Needed: the aerial for the 2.4 GHz radio of a palm-sized drone, 50,000 a year. It stands on the main board under a thin ABS cover.

Datum: the centre of its hole, on the board's top face. Sizes in mm.

- Hole: 0.6 across, through a board 0.8 thick, soldered on the underside.
- Free room runs from the hole toward the nose. The cover's underside is about 8 above the board at the hole, 9.6 at 14 along and 8.6 at 26 along.
- Keep the radiating length well away from the board's copper.
- The rotors shake the board at 370 Hz in a hover and up to 680 Hz at full throttle. The part must not ring or fatigue at its solder joint.
- The cover is lowered over it from above and may touch it.

A quarter wave at 2.44 GHz is 300 / 2.44 / 4 = 31 mm, far more than the 8 mm of height above the hole. So the wire goes up and then along: 5.5 mm to the corner, a bend of 2 mm radius, and a run that ends 26 mm from the hole. About 31 mm of it lies above the board.

Tinned copper wire of 0.5 mm fits the 0.6 mm hole, solders well and needs only cutting and one bend. A 0.5 mm tail stands out below the board for the joint.

Left free, this wire would ring near 270 Hz, as its upright bends along with the 26 mm arm, and the rotors pass that speed at every start. I therefore let the run climb by 7 degrees, so that its tip meets the cover with about 0.3 mm of spring. The cover then steadies the end, and ABS doesn't short the signal. The play in the hole would let the wire lean by about 7 degrees, or 3 mm at the tip, so it must be soldered in a jig that holds the top of its tip 8.9 mm above the board.

The part in FreeCAD (millimetres):

```python
"""Antenna. From its soldered tail up through the board, then rising along +x under the cover.

z = 0 is the tail's lower end, 1.3 below the board's top face.
"""

import math
import FreeCAD as App
import Part
from FreeCAD import Vector

BOARD_T = 0.8
ANTENNA_D, ANTENNA_RISE, ANTENNA_BEND, ANTENNA_RUN, ANTENNA_TAIL = 0.5, 5.5, 2, 24, 0.5  # a quarter wave at 2.4 GHz
ANTENNA_SLOPE = 7


def slope(degrees):
    return math.tan(math.radians(degrees))


top, reach = ANTENNA_TAIL + BOARD_T + ANTENNA_RISE, ANTENNA_BEND + ANTENNA_RUN

# the bend touches both straights at the same distance from their corner
setback = ANTENNA_BEND * slope((90 - ANTENNA_SLOPE) / 2)
tilt = math.radians(ANTENNA_SLOPE)
middle = math.radians(135 + ANTENNA_SLOPE / 2)
centre = Vector(ANTENNA_BEND, 0, top - setback)

bend_start = Vector(0, 0, top - setback)
bend_middle = centre + Vector(math.cos(middle), 0, math.sin(middle)) * ANTENNA_BEND
bend_end = Vector(setback * math.cos(tilt), 0, top + setback * math.sin(tilt))
tip = Vector(reach, 0, top + reach * slope(ANTENNA_SLOPE))

path = Part.Wire([
    Part.LineSegment(Vector(0, 0, 0), bend_start).toShape(),
    Part.Arc(bend_start, bend_middle, bend_end).toShape(),
    Part.LineSegment(bend_end, tip).toShape(),
])
profile = Part.Wire([Part.makeCircle(ANTENNA_D / 2)])
antenna = path.makePipeShell([profile], True, False)

result = antenna
Part.show(result)
```
